This platen carries the moving die half of a die casting machine. The datum is the centre of its die face, x = 0, with the back toward -x.
- 3,000 kN arrives through two pins at x = -520, z = ±320. Each turns in two hardened bushes, 95 mm outside, filling y = 56 to 166 on both sides. Link leaves run beside them.
- Slides 420 mm on four 110 mm bars at 670 x 670 mm.
- Rests on wedge shoes at y = ±425, rising 1 in 20 toward the die face, their tops 455 mm below the axis at x = -120. Jack plates, 90 x 54 x 12 mm, sit on the front and back of each foot with two M10 screws each; their jack screws set the wedges.
- Die face: ISO 299 T-slots, size 22, at y = ±130 and ±220 and z = ±220.
- Ejector on the back: four M24 pillars at 360 x 150 mm, and four 28 mm pins passing through at 160 x 150 mm. At full stroke its rod's end, with a nut 87 mm across corners, reaches 22 mm into the back on the axis.
- A safety bar on top, at z = 440, pulls with 171 kN through a 40 x 40 mm tenon, 30 mm deep, at x = -100. Three M16 screws hold it, at x = -55, -150 and -200.
- Oil for the bar guides and the shoes comes in at the sides through M8x1 unions. An oil distributor sits on each side at x = -120, on two M5 screws 96 mm apart, its middle at z = -220 on the operator's side (-y) and at z = 220 on the far side.
- Hot, wet with die spray. 60 a year.

The load comes in at two pins and has to spread over a die, so I want lugs and slab in one piece. A steel casting gives that without welds in the path of 1,500 kN a side, and 60 a year pays for the pattern.

The slab is 960 mm wide and 240 mm thick at its milled seats. Each pin has two 110 mm wide lugs, so its bushes press on their bores with 1,500 kN / (2 x 110 x 95 mm²) = 72 MPa. Round bosses carry the bar guides back to 330 mm, three bar diameters. A bronze bush at each end resists tipping. Four cored pockets in the back, 110 mm deep, take out weight.

Cast faces carry about 4 mm of stock and 1.1 degrees of draft. Die face, soles, lug cheeks and bores are then machined. The tenon's pocket is 31 mm deep, so that the tenon's flank takes the pull and the bar's screws only hold it down.

The model, in CadQuery:

```python
"""Moving platen."""

import math
import cadquery as cq


def grid(us, vs):
    return [(u, v) for u in us for v in vs]


def square(du, dv, u=0, v=0):
    return grid((u - du / 2, u + du / 2), (v - dv / 2, v + dv / 2))


def polar(r, angle, u=0, v=0):
    return u + r * math.cos(math.radians(angle)), v + r * math.sin(math.radians(angle))


def moved(places, to):
    return [(u + to[0], v + to[1]) for u, v in places]


SIDES = (-1, 1)  # the operator's side, the far side
CENTRE = ((0, 0),)
STOCK, DRAFT = 4, 1.1  # sand castings: stock on the faces to be machined, draft in degrees
TAPER = math.tan(math.radians(DRAFT))
MILLED_R = 12.5  # inside corners that a cutter leaves
LUBE_PORT = (8, 1)
LUBE_WAY = 7
BED_HALF = 545
BED_Z = 640
FLANGE_W = 240
WAY_Y = BED_HALF - FLANGE_W / 2
WAY_T = 20
AXIS_Z = 1140
BAR_D = 110
BAR_PITCH = 670
BARS = square(BAR_PITCH, BAR_PITCH)
PLATEN_W, PLATEN_H, PLATEN_R = 960, 880, 20
MOVING_T = 240
SLIDING_FOOT_W = 100
LIFTING_EYES = (-200, 200)
MOVING_POCKETS = (150, 180, square(710, 230))
POCKET_DEPTH = 110
T_SLOT = (22, 38, 24, 40)  # ISO 299 T-slot 22: throat, head room, depth of the lips, floor
T_SLOTS_Y, T_SLOTS_Z = (-220, -130, 130, 220), (-220, 220)
SHOE_T = 15
SHOE_Z = BED_Z + WAY_T + SHOE_T - AXIS_Z
SHOE_RISE = 10
SHOE_SLOPE = 1 / 20
JACK_PLATE, JACK_PLATE_Z, JACK_PLATE_SCREWS = (90, 54, 12), 14, grid((-30, 30), (31,))  # heights are from SHOE_Z
JACK_SEAT = (WAY_Y - JACK_PLATE[0] / 2 - 20, SHOE_Z + JACK_PLATE_Z + JACK_PLATE[1] / 2 + 1)  # its milled seat on the back of a foot: inner edge, top
SLOPED_SOLE = [(x - MOVING_T / 2, SHOE_Z + z) for x, z in ((-130, -10), (130, -10), *[(u, SHOE_RISE + u * SHOE_SLOPE) for u in (130, -130)])]
GUIDE_L, GUIDE_BOSS_D, GUIDE_BUSH_D, GUIDE_BUSH_L = 330, 180, 130, 120
EJECTOR_SEAT = (460, 240, 35)
FRONT_PIVOT_Z = 320
FRONT_LUG = 280
LUG_R = 84
LUG_FACED = 190
LUG_BLEND = 15
FRONT_HEEL = 13
PIN_BUSH_D = 95
CHEEK = (56, 166)
ROD_NUT_ROOM = (95, 26)
PILLARS, EJECT_PINS, EJECT_PIN_D = square(360, 150), square(160, 150), 28
RATCHET_SCREWS = (-55, -150, -200)
TENON_X, TENON, TENON_POCKET = -100, (40, 30), (70, 10)  # the safety bar's tenon: its place, its length and depth; the pocket's width and corners
DISTRIBUTOR_Z = 220
DISTRIBUTOR_SCREWS = grid((0,), (-48, 48))
SHOE_OIL_Z = -415


def across(axis, a, b):
    """The workplane of a feature that runs from a to b along an axis. Its u and v are the other two axes, in the order x, y, z."""
    name, offset = {"X": ("YZ", min(a, b)), "Y": ("XZ", -max(a, b)), "Z": ("XY", min(a, b))}[axis]
    return cq.Workplane(name).workplane(offset=offset)


def block(x0, x1, y0, y1, z0, z1):
    size = (abs(x1 - x0), abs(y1 - y0), abs(z1 - z0))
    return cq.Workplane("XY").box(*size).translate(((x0 + x1) / 2, (y0 + y1) / 2, (z0 + z1) / 2))


def holes(axis, d, a, b, places=CENTRE):
    return across(axis, a, b).pushPoints(list(places)).circle(d / 2).extrude(abs(b - a))


def outline(plane, corners):
    """A closed wire of corners (u, v) or (u, v, radius)."""
    points = [cq.Vector(*c[:2]) for c in corners]
    path = []
    for i, (point, corner) in enumerate(zip(points, corners)):
        if len(corner) == 2:
            path.append((point,))
            continue
        r = corner[2]
        a = (points[i - 1] - point).normalized()
        b = (points[(i + 1) % len(points)] - point).normalized()
        half = a.getAngle(b) / 2
        length = r / math.tan(half)
        middle = point + (a + b).normalized() * (r / math.sin(half) - r)
        path.append((point + a * length, middle, point + b * length))
    wire = plane.moveTo(path[0][0].x, path[0][0].y)
    for i, (start, *arc) in enumerate(path):
        if i:
            wire = wire.lineTo(start.x, start.y)
        if arc:
            wire = wire.threePointArc((arc[0].x, arc[0].y), (arc[1].x, arc[1].y))
    return wire.close()


def prism(axis, corners, a, b):
    return outline(across(axis, a, b), corners).extrude(abs(b - a))


def cored_pocket(face, w, h, r, depth, taper):
    """A cast hollow with a round floor, from a face across x."""
    return (
        cq.Workplane("YZ", origin=(face, 0, 0))
        .sketch().rect(w, h).vertices().fillet(r).finalize()
        .extrude(depth, taper=taper)
        .faces(">X").edges().fillet(20)
    )


def port_depth(thread):
    return round(thread[0] / 2 + 3 * thread[1] + 4)


def oil_port(axis, thread, face, d, end, *places):
    """A fitting's thread in a face, and a drilling of d from there to end."""
    port = holes(axis, thread[0], face, face + math.copysign(port_depth(thread), end - face), places)
    return port.union(holes(axis, d, face, end, places))


def both(half):
    """The whole of an outline that is symmetric about u = 0, from its right half."""
    return [*half, *[(-c[0], *c[1:]) for c in half[::-1]]]


def platen_slab(sole, foot_w, a, b):
    """As cast, with its two feet; it is parted midway between its faces."""
    rim = 1.5 * STOCK
    w, h, foot = PLATEN_W / 2 + rim, PLATEN_H / 2 + rim, PLATEN_W / 2 - foot_w - rim
    parting = (a + b) / 2
    sections = []
    for x in (a - STOCK, parting, b + STOCK):
        t = abs(x - parting) * TAPER
        corners = both([
            (foot + t, -h + t, 12 + t),
            (foot + t, sole - rim + t, 8 - t),
            (w - t, sole - rim + t, 6 - t),
            (w - t, h - t, PLATEN_R + rim - t),
        ])
        sections.append(outline(cq.Workplane("YZ", origin=(x, 0, 0)), corners).val())
    return cq.Workplane(obj=cq.Solid.makeLoft(sections, True))


def mill_platen(platen, sole, a, b, middle):
    """Its die face at b, its sides, top and soles, and M30 holes for lifting eyes. The end at a lies clear behind the lugs, so the back stays as cast here."""
    platen = platen.intersect(prism("X", both([(PLATEN_W / 2, sole), (PLATEN_W / 2, PLATEN_H / 2, PLATEN_R)]), a, b))
    return platen.cut(holes("Z", 30, PLATEN_H / 2 - 60, PLATEN_H / 2, grid((middle,), LIFTING_EYES)))


def t_slot(way, place):
    """Section of an ISO 299 T-slot in the die face x = 0; the platen lies that way."""
    throat, room, lip, floor = T_SLOT
    return [(way * x, place + u) for u, x in both([(throat / 2, -1), (throat / 2, lip), (room / 2, lip), (room / 2, floor)])]


def t_slots(platen, way):
    for axis, places in (("Z", T_SLOTS_Y), ("Y", T_SLOTS_Z)):
        for place in places:
            platen = platen.cut(prism(axis, t_slot(way, place), -PLATEN_W, PLATEN_W))
    return platen


def sliding_feet(platen, x):
    """Holes for the shoes' oil, and for the distributors that meter it."""
    for s in SIDES:
        side, level = s * PLATEN_W / 2, SHOE_OIL_Z
        platen = (
            platen
            .cut(holes("Z", 10, SHOE_Z, level + 6, [(x, s * WAY_Y)]))
            .cut(oil_port("Y", LUBE_PORT, side, LUBE_WAY, s * WAY_Y, (x, level)))
            .cut(holes("Y", 5, side, side - s * 16, moved(DISTRIBUTOR_SCREWS, (x, s * DISTRIBUTOR_Z))))
        )
    return platen


def lugs(casting, root, pivot, z, heel, *leaves):
    """Leaves of the upper and the lower toggle bracket as cast, from the platen's face at root round their pivot."""
    way, reach = math.copysign(1, pivot - root), abs(pivot - root)
    apex = polar(LUG_R / math.sin(math.radians(heel + DRAFT) / 2), (heel - DRAFT) / 2, reach, z)
    top, low = apex[1] + apex[0] * TAPER, apex[1] - apex[0] * math.tan(math.radians(heel))
    r = min(LUG_BLEND, round(PLATEN_H / 2 + 3 - top))
    side = [(0, top, r), (0, top + r + 0.5), (-1, top + r + 0.5), (-1, low - 20), (0, low - 20), (0, low, LUG_BLEND), (*apex, LUG_R)]
    for (y0, y1), up in grid(leaves, SIDES):
        tip = abs(y1 - y0) / 2 + STOCK
        base = tip + (reach + 2 * LUG_R) * TAPER
        plan = both([(base + 20, -1), (base + 20, 0), (base, 0, LUG_BLEND), (tip, reach + 2 * LUG_R)])
        leaf = prism("Y", [(root + way * x, up * v, *r) for x, v, *r in side], -PLATEN_W, PLATEN_W).intersect(
            prism("Z", [(root + way * x, (y0 + y1) / 2 + u, *r) for u, x, *r in plan], -PLATEN_H, PLATEN_H)
        )
        casting = casting.union(leaf)
    return casting


def straddle(platen, x0, x1, *gaps):
    """Mills the cheeks of a joint: gaps (from y, to y) between x0 and x1, on both sides."""
    for (y0, y1), s in grid(gaps, SIDES):
        platen = platen.cut(block(x0, x1, s * y0, s * y1, -PLATEN_H, PLATEN_H))
    return platen


def moving_platen_casting():
    back, (w, h, pockets) = -MOVING_T - STOCK, MOVING_POCKETS
    height, r = GUIDE_L - MOVING_T, GUIDE_BOSS_D / 2
    profile = [(0, -1), (r + 13, -1), (r + 13, 0), (r + height * TAPER, 0, 10), (r, height), (0, height)]
    guide = outline(
        cq.Workplane("XY", origin=(back, 0, 0)), [(-z, radius, *blend) for radius, z, *blend in profile]
    ).revolve(360, (0, 0, 0), (1, 0, 0))
    casting = platen_slab(SHOE_Z + SHOE_RISE - SHOE_SLOPE * MOVING_T / 2, SLIDING_FOOT_W, -MOVING_T, 0)
    for y, z in BARS:
        casting = casting.union(guide.translate((0, y, z)))
    casting = lugs(casting, back, -MOVING_T - FRONT_LUG, FRONT_PIVOT_Z, FRONT_HEEL, CHEEK, (-CHEEK[1], -CHEEK[0]))
    pocket = cored_pocket(back, w, h, 40, POCKET_DEPTH, 5)
    for y, z in pockets:
        casting = casting.cut(pocket.translate((0, y, z)))
    return casting


casting, back, pivot = moving_platen_casting(), -MOVING_T, -MOVING_T - FRONT_LUG
platen = mill_platen(casting, SHOE_Z, pivot - 2 * LUG_R, 0, back / 2)
platen = straddle(platen, pivot - 2 * LUG_R, pivot + LUG_FACED, (0, CHEEK[0]), (CHEEK[1], PLATEN_W))  # and the ends of the guides
seat_w, seat_h, seat_r = EJECTOR_SEAT
platen = platen.cut(block(back - 20, back, -seat_w / 2, seat_w / 2, -seat_h / 2, seat_h / 2).edges("|X").fillet(seat_r))
platen = sliding_feet(platen, back / 2)
platen = platen.cut(prism("Y", SLOPED_SOLE, -PLATEN_W, PLATEN_W))
for s in SIDES:
    jack_seat = [(s * JACK_SEAT[0], SHOE_Z), (s * JACK_SEAT[0], JACK_SEAT[1], MILLED_R), (s * PLATEN_W, JACK_SEAT[1]), (s * PLATEN_W, SHOE_Z)]
    platen = platen.cut(prism("X", jack_seat, -GUIDE_L, back))
    for a, b in ((back, back + 28), (-28, 0)):
        platen = platen.cut(holes("X", 10, a, b, moved(JACK_PLATE_SCREWS, (s * WAY_Y, SHOE_Z))))
tenon_w, tenon_r = TENON_POCKET
tenon_pocket = block(
    TENON_X - TENON[0] / 2, TENON_X + TENON[0] / 2, -tenon_w / 2, tenon_w / 2, PLATEN_H / 2 - TENON[1] - 1, PLATEN_H / 2
).edges("|Z").fillet(tenon_r)
platen = (
    platen
    .cut(holes("Y", PIN_BUSH_D, -CHEEK[1], CHEEK[1], grid((pivot,), (-FRONT_PIVOT_Z, FRONT_PIVOT_Z))))
    .cut(holes("X", BAR_D + 10, -GUIDE_L, 0, BARS))
    .cut(holes("X", GUIDE_BUSH_D, -GUIDE_BUSH_L, 0, BARS))
    .cut(holes("X", GUIDE_BUSH_D, -GUIDE_L, GUIDE_BUSH_L - GUIDE_L, BARS))
    .cut(holes("X", EJECT_PIN_D + 2, back, 0, EJECT_PINS))
    .cut(holes("X", 24, back, back + 50, PILLARS))
    .cut(holes("Z", 16, PLATEN_H / 2 - 40, PLATEN_H / 2, grid(RATCHET_SCREWS, (0,))))
    .cut(tenon_pocket)
    .cut(holes("X", ROD_NUT_ROOM[0], back, back + ROD_NUT_ROOM[1]))
)
for y, z in BARS:
    platen = platen.cut(oil_port("Y", LUBE_PORT, math.copysign(PLATEN_W / 2, y), LUBE_WAY, y, (-GUIDE_L / 2, z)))
platen = t_slots(platen, -1)

result = platen
```
